Both ends of every air muscle in a back-support suit must be tied to sewn anchor cloth, with a pull of up to 200 N along the muscle. Each end offers a 5 x 5 mm bar behind a slot 16 mm long and 3 mm wide, and the bar's centre is 6.5 mm above the cloth; the edge of a 40 mm elastic runs alongside, 8 mm from the muscle's centre line. The muscle end has to be free to tilt a little as the wearer bends, everything lies under a cover close to the body, and 16,000 ties are needed a year.

The elastic's edge allows 8 mm to one side and the slot is 16 mm long, so webbing 15 mm wide fits both. It is 1 mm thick and passes the 3 mm slot easily.

The strip goes once round the bar and both plies come back to the cloth, so each carries 100 N, or 6.7 N/mm². The loop fits the bar closely, and the webbing between bar and stitches flexes, which lets the muscle's end tilt.

Between the bar and about 12 mm from it, the plies come down to the cloth. From there they lie flat on each other to 34 mm from the bar, which leaves 22 mm of double webbing for the stitches, clear of the hard end.

Laser cutting seals the ends. Folding the loop hot fixes its height, so that sewing doesn't pull the muscle down or crooked.

The model, in CadQuery:

```python
"""Anchor tab."""

import math
import cadquery as cq

KNIT = 0.5
WEBBING = 1
TAPE = 15
GATHER_D = 15
MUSCLE_EYE_THICKNESS = 5
ANCHOR_TAB_LENGTH = 34
ANCHOR_TOP = KNIT + WEBBING
MUSCLE_LEVEL = KNIT + GATHER_D / 2
TAB_LOW, TAB_HIGH = (MUSCLE_LEVEL - ANCHOR_TOP + side * (MUSCLE_EYE_THICKNESS + WEBBING) / 2 for side in (-1, 1))
ANCHOR_TAB_FOLDS = [(-ANCHOR_TAB_LENGTH, 0.5), (-10, 0.5, 2), (-3.5, TAB_LOW, 2), (3, TAB_LOW, 1.5), (3, TAB_HIGH, 1.5), (-3.5, TAB_HIGH, 2), (-12, 1.6, 2), (-ANCHOR_TAB_LENGTH, 1.6)]


def corner(before, here, after):
    """A corner's place, the ways into and out of it, its turn to the left in radians, and its radius."""
    place = cq.Vector(*here[:2])
    way_in, way_out = (place - cq.Vector(*before[:2])).normalized(), (cq.Vector(*after[:2]) - place).normalized()
    return place, way_in, way_out, math.atan2(way_in.cross(way_out).z, way_in.dot(way_out)), here[2] if len(here) > 2 else 0


def all_round(corners):
    return [corner(corners[k - 1], here, corners[(k + 1) % len(corners)]) for k, here in enumerate(corners)]


def outline(corners):
    """The closed wire through a list of corners, each rounded by its radius."""
    arcs = []
    for place, way_in, way_out, turn, radius in all_round(corners):
        reach = radius * math.tan(abs(turn) / 2)
        arcs.append((place - way_in * reach, place + way_out * reach))
    first = arcs[-1][1]
    sketch = cq.Workplane("XZ").moveTo(first.x, first.y)
    for k, (start, end) in enumerate(arcs):
        if (start - arcs[k - 1][1]).Length > 1e-6:
            sketch = sketch.lineTo(start.x, start.y)
        if (end - start).Length > 1e-6:
            sketch = sketch.tangentArcPoint((end.x, end.y), relative=False)
    return sketch.close()


def stepped_left(place, way_in, way_out, turn, radius, by):
    spot = place + cq.Vector(0, 0, 1).cross(way_in + way_out).normalized() * (by / math.cos(turn / 2))
    return spot.x, spot.y, max(radius - by * math.copysign(1, turn), 0) if radius else 0


def plies(folds, thickness):
    """The section of a strip, from its middle line."""
    def beyond(end, inner):
        return 2 * end[0] - inner[0], 2 * end[1] - inner[1]
    line = [beyond(folds[0], folds[1]), *folds, beyond(folds[-1], folds[-2])]
    turns = [corner(*line[k:k + 3]) for k in range(len(folds))]
    return [stepped_left(*c, -thickness / 2) for c in turns] + [stepped_left(*c, thickness / 2) for c in reversed(turns)]


folds = ANCHOR_TAB_FOLDS
width = TAPE
thickness = WEBBING

result = outline(plies(folds, thickness)).extrude(width / 2, both=True)
```
